- Bottom panel of a two-bay cabinet; files stand on it, 12 kg in each bay.
- Datum: the panel's middle, x across and y front to back.
- It fills 868 between the two sides and 434 between a front and a back rail.
- Both rails have bolts at x = ±112 and ±336 and dowels at x = ±272. Both sides have bolts at y = ±176 and dowels at y = ±112. All meet the panel 7.5 below its upper face.
- An 18 thick upright divider stands on x = 0, with dowel holes at y = ±96 and screw pilots at y = ±144. It brings down 150 N from the shelves.
- A 50 square leg stands under the middle, with pilots for 7 mm screws at y = ±12.
- The buyer assembles it and may turn it end for end. The upper face is seen.
- 10,000 a year.

With the leg under the middle, each half spans only 434. Even without help from the rails, 15 mm MDF then sags 0.3 mm under 12 kg, so thicker board isn't needed.

The panel is sawn to 868 x 434, bored and painted. Twelve 15 mm cam bores open on the underside, where they aren't seen. They are 12 deep and leave 3 mm of board above. Each meets an 8 mm hole from the edge, 24 long. Eight 6 mm dowel holes in the edges align the panel.

The divider's two screws come up from below through countersunk holes. The leg's two go down from above, also countersunk, so the divider stands flat over them.

Every hole position is symmetric about the middle, so the buyer can turn the panel end for end and it still fits.

The model, in FreeCAD:

```python
"""Floor."""

import FreeCAD as App
import Part
from FreeCAD import Vector

BOARD, THICK = 15, 25
INSIDE, DEPTH = 868, 486  # between the sides, and over them from front to back
RECESS = 2
CAM_D = 15
CAM_DEEP = 12
CAM_B = 24
BOLT_BORE = 8
DOWEL_D = 6
FACE_DEEP = 12
EDGE_DEEP = 19
LEG_SCREW_HEAD = 10
WALL, FRONT, REAR = INSIDE / 2, -DEPTH / 2 + RECESS, DEPTH / 2
FLOOR_D = REAR - FRONT - 2 * THICK

UP, DOWN = Vector(0, 0, 1), Vector(0, 0, -1)


def pair(offset, middle=0):
    return [middle - offset, middle + offset]


FLOOR_EDGE_CAMS = pair(112) + pair(336)
FLOOR_EDGE_DOWELS = pair(272)
FLOOR_END_CAMS = pair(176)
FLOOR_END_DOWELS = pair(112)
DIVIDER_FOOT_DOWELS = [Vector(0, y, BOARD / 2) for y in pair(96)]
LEG_SCREWS = [Vector(0, y, BOARD / 2) for y in pair(12)]
DIVIDER_SCREWS = [Vector(0, y, -BOARD / 2) for y in pair(144)]


def drill(board, places, into, d, depth):
    return board.cut([Part.makeCylinder(d / 2, depth, p, into) for p in places])


def cam_holes(board, edge, along, cams, dowels):
    """The edge side of a joint."""
    into = edge * -1
    board = drill(board, [edge + along * x for x in cams], into, BOLT_BORE, CAM_B)
    return drill(board, [edge + along * x for x in dowels], into, DOWEL_D, EDGE_DEEP)


def screw_holes(board, places, into, d, head=None):
    r = (head or 2 * d) / 2
    board = drill(board, places, into, d + 0.5, BOARD)
    return board.cut([Part.makeCone(r, 0, r, p, into) for p in places])


floor = Part.makeBox(INSIDE, FLOOR_D, BOARD, Vector(-WALL, -FLOOR_D / 2, -BOARD / 2))

for y in pair(FLOOR_D / 2):
    floor = cam_holes(floor, Vector(0, y, 0), Vector(1, 0, 0), FLOOR_EDGE_CAMS, FLOOR_EDGE_DOWELS)
for x in pair(WALL):
    floor = cam_holes(floor, Vector(x, 0, 0), Vector(0, 1, 0), FLOOR_END_CAMS, FLOOR_END_DOWELS)

cams = [Vector(x, y, -BOARD / 2) for x in FLOOR_EDGE_CAMS for y in pair(FLOOR_D / 2 - CAM_B)]
cams += [Vector(x, y, -BOARD / 2) for x in pair(WALL - CAM_B) for y in FLOOR_END_CAMS]
floor = drill(floor, cams, UP, CAM_D, CAM_DEEP)

floor = drill(floor, DIVIDER_FOOT_DOWELS, DOWN, DOWEL_D, FACE_DEEP)
floor = screw_holes(floor, DIVIDER_SCREWS, UP, 4)
floor = screw_holes(floor, LEG_SCREWS, DOWN, 7, LEG_SCREW_HEAD)

result = floor
Part.show(result)
```
